Home battery boxes stand up to three high, and each rubber foot of an upper box needs a closed pocket in the lid below. It stops sliding and keeps objects from live cells.

Datum: lid's top face and pocket's axis. The lid is 2 mm mild steel; its hole will be cut to suit. Under it lies a seat with a 30 mm socket, which the pocket must clear. Nothing may stand above the lid.

The foot is 25.5 mm across at the top and 24.5 at the bottom, with a 1.5 mm edge radius, and reaches 14 mm below its box's floor. After 1 mm of squeeze the floor should meet the lid. Its end is a ring, 13 mm across inside.

Two 126 kg boxes above load it with 2 x 126 x 9.81 / 4 = 618 N. Indoor use; 8,000 a year.

Between a 25.5 mm foot and a 30 mm socket there is 2.25 mm a side for one wall and two gaps. I use a 1 mm wall: the cup is 28.6 mm outside and 26.6 inside, which leaves 0.7 mm to the socket and 0.55 to the foot before coating.

The inside is 13 mm deep, so the 14 mm foot lands first and has 1 mm to give before the floor meets the lid. 

It is drawn from DC01 steel, which forms well and welds to the lid. The blank is about 46 mm plus trim, some 1.7 times the cup's diameter, so one stroke is enough, and 8,000 a year pay for the tool. The 2.5 mm inside bottom radius eases the draw and still clears the edge of a centred foot.

The rim is trimmed straight, without a flange, and welded flush. Whether the bottom takes a set under 618 N is to be tested.

CAD program (CadQuery, mm):

```python
"""Lid cup. Shuts a socket and centres a foot of the next box, which settles until its floor lies on the lid and walls.
The origin is on the cup's axis at its underside; the lid's top face is at z = 14."""

import cadquery as cq

FOOT_H = 14
CUP_D, CUP_H, CUP_T, CUP_R = 28.6, FOOT_H, 1, 2.5  # the lid's cups hang through the sockets

cup = (
    cq.Workplane("XY")
    .circle(CUP_D / 2)
    .extrude(CUP_H)
    .edges("<Z")
    .fillet(CUP_R + CUP_T)
    .faces(">Z")
    .shell(-CUP_T)
)

result = cup
```
